Four of these uprights join the bottom plate of a small camera quadcopter (3 mm thick) to its lid (2 mm thick), each plate having a 3.2 mm hole on the post's axis for the M3 x 8 screws used throughout the craft. Electronics between the plates take up 23.5 mm of height and need at least 1 mm more to stay clear, while printed sleeves, some with a slit 4.9 mm bore and some with a plain 5.3 mm bore, push over the post and expect 5 mm. A bump on a propeller guard can press sideways with up to 55 N, 16.5 mm above the bottom plate; 1,200 are needed a year.

The electronics settle the length: 23.5 mm plus clearance gives 25 mm. The sleeves settle the 5 mm diameter, which must be round and smooth, so the post is turned from 6061-T6 bar and anodised.

It is drilled 2.5 mm through and tapped M3 for 7 mm from each end. An M3 x 8 screw reaches 5 mm in through the bottom plate and 6 mm through the lid, so neither bottoms.

Only these four posts hold the lid sideways, so it can't count as a fixed support. If one post took the whole 55 N as a cantilever from the bottom plate, the moment at its foot would be 55 × 16.5 = 908 N mm. On the tapped section there (10.7 mm³ with a 3 mm bore) that is 85 MPa, about a third of the alloy's yield strength. The 0.3 mm chamfers at the ends lead the printed sleeves on.

CAD program (OpenSCAD, mm):

```openscad
// Body post.

$fn = 96;

STANDOFF_D = 5;
STANDOFF_CHAMFER = 0.3;
BODY_POST = 25;
STANDOFF_THREAD = 3;
STANDOFF_TAP_DEPTH = 7;
STANDOFF_CORE = 2.5;
length = BODY_POST;
eps = 0.01;

module chamfered_cylinder(d, h, c) {
    rotate_extrude()
        polygon([
            [0, 0],
            [d / 2 - c, 0],
            [d / 2, c],
            [d / 2, h - c],
            [d / 2 - c, h],
            [0, h]
        ]);
}

difference() {
    chamfered_cylinder(STANDOFF_D, length, STANDOFF_CHAMFER);
    translate([0, 0, -eps])
        cylinder(d = STANDOFF_CORE, h = length + 2 * eps);
    translate([0, 0, -eps])
        cylinder(d = STANDOFF_THREAD, h = STANDOFF_TAP_DEPTH + eps);
    translate([0, 0, length - STANDOFF_TAP_DEPTH])
        cylinder(d = STANDOFF_THREAD, h = STANDOFF_TAP_DEPTH + eps);
}
```
